Water reaches an underwater thruster through this duct, which also hangs the thruster under a boat. Measure from the propeller axis at the duct's aft end, in mm. The hull's flat bottom is 61.5 above, and its stern is 13 ahead. Fixed to it is a plate 10 thick, from 3 to 193 ahead, 64 wide aft and 60 at its fore end, with a notch for the cable, 15 wide, from its aft edge to 101 ahead. The plate has M3 threads in its sides, 82 and 152 ahead, and in its aft edge, 20 to each side, all 56 up. A motor pod of 47 diameter, its nose 106 ahead, slides in from aft with its cable on a pylon 14 wide, and is held by two M4 screws from above, 45 ahead and 12.5 to each side. A nozzle of 86 bore butts on the aft end; an 18 cable boot leaves aft, 59.5 up. Thrust is about 50 N. Weed and a 12 mm finger must stay out. 200 a year, in salt water and grit.

The duct needs thin bars, an even wall and a close fit on the plate, 200 times a year. I mould it in glass-filled nylon, PA6-GF30, with 3 mm walls.

The bore is 86 mm at the aft end, to match the nozzle. A saddle 70 mm wide fits over the plate from below, and M3 screws through its sides and end lock it. Its 0.6 degree taper follows the plate and serves as the mould's draft.

The intake is cut at 45 degrees, which makes the opening 1.4 times the bore's area. Six bars at 12.5 mm pitch leave slots of about 10 mm. With their two cross ribs they block just over a quarter of it, which still leaves about the bore's area, so the flow isn't choked.

Bars alone wouldn't keep a finger out. The middle ones are 117 mm long and 2.5 mm thick, and in wet nylon about 5 N sideways on each would open the slot between them to 12 mm. So two cross ribs, 2.5 mm thick, tie all six bars to each other and to the duct's walls, at about a third and two thirds of the middle bars' length. That leaves spans of about 39 mm, and opening a slot as far takes over ten times the force. The ribs lie level, not square to the slanted intake, or they would lock the core as it draws aft. Along that draw they are 5 mm deep and the bars 7 mm: the lower rib clears the pod's rounded nose by 2 mm, where the bars' full depth would leave it only half a millimetre.

A slot in the roof, open aft, lets the pylon and cable slide in together. One mould half draws forward, the core aft, and a slide forms the saddle's trough from above. The side screw holes lie across all three, so they are drilled afterwards.

The model, in CadQuery:

```python
"""Duct."""

import math
import cadquery as cq

CHINE_Z = 108
DUCT_R = 46
DUCT_FOOT = -80
DUCT_WALL = 3
DUCT_DRAFT = 0.6
DUCT_BEAD, SADDLE_STEP = (0.5, 4), (0.5, 51)  # the bead round the duct's end: high, long; the band along its saddle: how far it stands out, and its top
DUCT_FILLET, BOSS_FILLET = 1.5, 1  # in the corners between its walls, and at the roots of its bosses
INTAKE_BARS, INTAKE_PITCH = 6, 12.5  # slots of about 10: what comes in also goes out through the wider gaps of the finger guard in the nozzle's mouth
INTAKE_RIBS = (-14, 14)  # heights of the two cross ribs, without which a finger spreads the bars
PLATE_FRONT = -193
PLATE_T = 10
LOCK_SCREWS = (-152, -82)
LOCK_Z = 4.5
END_SCREW_Y = 20
SADDLE_WIDE = 70
BOOT_Z = 59.5
BOOT_D = 18
POD_NOSE = -106
RISE_AT = 8
PYLON_WIDE = 14
PYLON_PLAY = 0.3
EAR_AT = (-45, 12.5, 46.5)
SIDES = (-1, 1)  # port, starboard

THRUSTER_Z = DUCT_R + DUCT_BEAD[0]
PLATE_TOP = CHINE_Z - THRUSTER_Z


def turned(*profile):
    """A body of revolution about x through (radius, x)."""
    return cq.Workplane("XZ").polyline([(x, -r) for r, x in profile]).close().revolve(360, (0, 0, 0), (1, 0, 0))


def ruled(*sections):
    """A ruled loft through polygons, each a list of points."""
    return cq.Workplane(obj=cq.Solid.makeLoft([cq.Wire.makePolygon(s, close=True) for s in sections], True))


PLATE_LOW = PLATE_TOP - PLATE_T
DUCT_BORE_R, SADDLE_TOP, TAPER = DUCT_R - DUCT_WALL, PLATE_TOP - 0.4, math.tan(math.radians(DUCT_DRAFT))
INTAKE = cq.Plane((DUCT_FOOT, 0, -DUCT_R), (0, 1, 0), (1, 0, 1))
LOCK_SEATS = [
    cq.Plane((x, s * (SADDLE_WIDE / 2 + TAPER * x), PLATE_LOW + LOCK_Z), (0, 0, 1), (-TAPER, s, 0))
    for s in SIDES
    for x in LOCK_SCREWS
]
EAR_SEATS = [(EAR_AT[0], s * EAR_AT[1], EAR_AT[2]) for s in SIDES]
RISE_X = POD_NOSE + RISE_AT


def duct_cone(r, start=PLATE_FRONT - 10):
    """Of radius r at the duct's end; it narrows forward by the mould's draft."""
    return turned((0, start), (r + TAPER * start, start), (r, 0), (0, 0))


def saddle_section(x, wall, top):
    """Two flanks, each with a band along it; with a wall, the trough between them."""
    shift, half, rise = TAPER * x, SADDLE_WIDE / 2 - wall, 1.08 * wall
    out, step = SADDLE_STEP
    if wall:
        side = [
            (12 + shift, 33 + rise - shift),
            (half + shift, 42 + rise - 0.4 * wall - shift),
            (half + shift + 0.6, top - shift),
        ]
    else:
        side = [
            (20 + shift, 36 - shift),
            (half + out + shift, 42 - shift),
            (half + out + shift, step + shift),
            (half + shift, step + out + shift),
            (half + shift, top),
        ]
    return [(x, y, z) for y, z in side] + [(x, -y, z) for y, z in side[::-1]]


def duct_trough():
    """What the mould's slide forms from above: the plate's room, two screw bosses, and the slot in the roof for the pylon and the lead"""
    front, top = PLATE_FRONT - 10, 100
    end_wall = (
        cq.Workplane(cq.Plane((-DUCT_WALL, 0, PLATE_LOW), (0, 1, 0), (-1, 0, TAPER)))
        .rect(200, 200)
        .extrude(-200)
    )
    trough = (
        ruled(*[saddle_section(x, DUCT_WALL, top) for x in (front, 0)])
        .cut(duct_cone(DUCT_R))
        .cut(end_wall)
    )
    trough = (
        trough.edges()
        .filter(lambda e: e.Center().x > front + 1 and e.Center().z < top - 5)
        .fillet(DUCT_FILLET)
    )
    for x, y, z in EAR_SEATS:
        trough = trough.cut(cq.Workplane(obj=cq.Solid.makeCone(4.6, 4.2, 6, cq.Vector(x, y, z - 6))))
    trough = (
        trough.edges()
        .filter(
            lambda e: e.geomType() != "LINE"
            and abs(e.Center().x - EAR_AT[0]) < 6
            and e.Center().z < EAR_AT[2] - 0.5
        )
        .fillet(BOSS_FILLET)
    )
    for x, y, z in EAR_SEATS:
        trough = trough.union(cq.Workplane(obj=cq.Solid.makeCone(2.2, 2.4, 10, cq.Vector(x, y, z - 10))))
    wide = PYLON_WIDE + 2 * PYLON_PLAY
    slot = (
        cq.Workplane(cq.Plane((0, 0, PLATE_LOW), (1, 0, 0), (0, 0, -1)))
        .slot2D(-2 * RISE_X + wide, wide)
        .extrude(13, taper=1)
    )
    return trough.union(slot).cut(end_wall)


def duct_pins():
    """The holes in the saddle's end wall. The boot's is open to the roof's slot, so that the pod slides in from aft with its lead."""
    deep = -DUCT_WALL - 0.5
    holes = [(s * END_SCREW_Y, PLATE_LOW + LOCK_Z, 3.4) for s in SIDES] + [(0, BOOT_Z, BOOT_D)]
    *pins, boot = [
        turned((0, 0), (d / 2 + 0.1, 0), (d / 2, deep), (0, deep)).translate((0, y, z)) for y, z, d in holes
    ]
    keyway = (
        cq.Workplane("YZ")
        .center(0, BOOT_Z - 10)
        .rect(PYLON_WIDE + 2 * PYLON_PLAY, 20)
        .extrude(deep)
    )
    return [*pins, boot.union(keyway)]


def intake_grille():
    """The bars across the intake and their cross ribs, out to just inside the tube's wall."""
    bars = []
    for y in [(k - (INTAKE_BARS - 1) / 2) * INTAKE_PITCH for k in range(INTAKE_BARS)]:
        bars.append(
            ruled(*[
                [INTAKE.toWorldCoords(p) for p in [(y - w, -50, z), (y + w, -50, z), (y + w, 200, z), (y - w, 200, z)]]
                for w, z in ((1.4, -1), (1.15, 5))
            ])
        )
    for z in INTAKE_RIBS:  # level, and thinner aft, so that the core draws; they end short of the pod's nose
        at = DUCT_FOOT - DUCT_R - z
        bars.append(
            ruled(*[
                [(at + x, -50, z - w), (at + x, 50, z - w), (at + x, 50, z + w), (at + x, -50, z + w)]
                for w, x in ((1.4, -3), (1.15, 5))
            ])
        )
    grille = bars[0]
    for bar in bars[1:]:
        grille = grille.union(bar)
    return grille.intersect(duct_cone(DUCT_BORE_R + 1))


def moulded_duct():
    """A tube with a slanted, barred intake and a bead at its end, under a saddle that takes the plate. The intake's foot has no lip, which the mould could not draw"""
    high, long = DUCT_BEAD
    duct = duct_cone(DUCT_R).union(ruled(*[saddle_section(x, 0, SADDLE_TOP) for x in (PLATE_FRONT - 10, 0)]))
    # the two corners between the tube and the saddle
    duct = (
        duct.edges()
        .filter(lambda e: e.Length() > -PLATE_FRONT and 0 < e.Center().z < 41)
        .fillet(DUCT_FILLET)
    )
    bead = turned(
        (0, -long - 2 * high),
        (DUCT_R - high, -long - 2 * high),
        (DUCT_R + high - TAPER * long, -long),
        (DUCT_R + high, 0),
        (0, 0),
    )
    boot_wall = cq.Workplane("YZ").center(0, BOOT_Z).circle(BOOT_D / 2 + 4).extrude(-DUCT_WALL - 1)
    duct = duct.union(bead).union(boot_wall)
    for tool in [duct_trough(), duct_cone(DUCT_BORE_R), *duct_pins()]:
        duct = duct.cut(tool)
    duct = duct.union(intake_grille())
    return duct.cut(cq.Workplane(INTAKE).rect(400, 400).extrude(-200))


duct = moulded_duct()
for seat in LOCK_SEATS:
    duct = duct.cut(cq.Workplane(seat).workplane(offset=-DUCT_WALL - 1).circle(3.4 / 2).extrude(DUCT_WALL + 2))

result = duct
```
